Radio noise must not escape round the block that holds an optical module's fibre ports. This part closes that gap electrically.

- Inside it: a rectangular spigot on the port block, 13 x 10.1 mm with 0.3 mm corner radii, 1.6 mm long.
- Outside it: a seat 14 x 11.1 mm, formed by two case halves that close on it from above and below. Lead-ins widen it to 14.6 mm at the halves' seam and run out 1.2 mm above and below.
- The gap is therefore 0.5 mm all round, less or more by casting scatter, but grows to 0.8 mm at the seam.
- It is fitted by hand over the spigot before the case closes, and must stay there.
- Case at up to 70 °C; no sealing against water. One per module, 50,000 a year.

The gap needs a conductor that gives, so the gasket is silicone filled with nickel-graphite. It is a flat rectangular band, moulded 1 mm thick. A steel-rule die can't cut it from sheet: the rules are themselves about 0.7 mm thick, more than the band is wide, and their scatter of about 0.25 mm would swallow the squeeze. At 50,000 a year, a mould with several cavities pays.

With an inner outline equal to the spigot's, 13 x 10.1 mm, nothing grips, and a band that comes out slightly large can slip off before the case closes. The inner outline is therefore 0.3 mm smaller each way, 12.7 x 9.8 mm, and the outer one is 14 x 11.1 mm. Stretched on by under 3%, the band holds itself, and thins by only 1%.

The band is 0.65 mm wide, and 0.64 mm once stretched, in a 0.5 mm gap: a squeeze of 22%, which leaves contact when the castings come out slightly large. Between the lead-ins it misses the seat over about 1.3 mm of height on either side. That is short beside the 11 mm wavelength of the 100G lanes' 26.6 GHz, so little noise passes there.

The band's thickness runs along the spigot. At 1 mm of the 1.6 available, it leaves 0.6 mm for the rubber to bulge into, so the halves can close fully.

The model, in FreeCAD:

```python
"""Port shield gasket. A band round the port block's spigot, which shell and cover close on."""

import FreeCAD as App
import Part
from FreeCAD import Vector

EDGE_R = 0.3
CORNER_R = 0.5
RING_Y = 7
BAY_H = 5.55
GASKET_T = 1
RING_W = 0.65
RING_GAP = 0.5
STRETCH = 0.3  # the band is this much smaller than the spigot each way, to grip it


def plate(length, width, thickness, r=CORNER_R):
    box = Part.makeBox(length, width, thickness, Vector(-length / 2, -width / 2, 0))
    upright = [e for e in box.Edges if abs(e.tangentAt(e.FirstParameter).z) > 0.99]
    return box.makeFillet(r, upright)


length, width = 2 * (RING_Y - RING_GAP) - STRETCH, 2 * (BAY_H - RING_GAP) - STRETCH
gasket = plate(length + 2 * RING_W, width + 2 * RING_W, GASKET_T).cut(
    plate(length, width, GASKET_T, EDGE_R)
)

result = gasket
Part.show(result)
```
